After winding, the slots of a motor core must be closed so that no wire can spring out into the rotor, which turns 0.6 mm inside the bore at 3000 rpm. This part closes one slot. A motor has 18, so we need 108,000 a year.

Each slot opens to the bore through a mouth 2.2 mm wide. Behind the mouth, two steel lips offer flat seats in one plane. Insulating paper lines the flanks and leaves 4.4 mm clear just behind the lips. The core is 100 mm long, and the lining stands out 2 mm at each end. The part is pushed in from one end, over tightly packed enamelled wires. It must insulate, stand 150 °C and take impregnating resin.

The part sits between live wires and steel lips, so it has to insulate as well as hold. I cut it flat from aramid paper, which stands more than 150 °C and bonds to the resin. A steel-rule die is cheap and fast enough for 108,000 simple strips.

It is 4 mm wide. That leaves 0.2 mm to the lining on each side, so it slides in, and it laps 0.9 mm over each lip, so wire pressure can't push it through the mouth.

At 0.5 mm it is stiff enough to push over the wires and takes little depth from the slot.

The length is 104 mm, flush with the lining at both ends, so that no wire can slip past where it leaves the core. The corners are rounded to 1 mm, so the leading end doesn't dig into the lining.

The part in build123d (millimetres):

```python
"""Slot wedge."""

from build123d import *

SHEET, SHEETS = 0.5, 200
STACK = SHEET * SHEETS
LINER_CUFF = 2
WEDGE_W, WEDGE_T = 4, 0.5

with BuildPart() as wedge:
    with BuildSketch():
        RectangleRounded(STACK + 2 * LINER_CUFF, WEDGE_W, 1)
    extrude(amount=WEDGE_T)

result = wedge.part
```
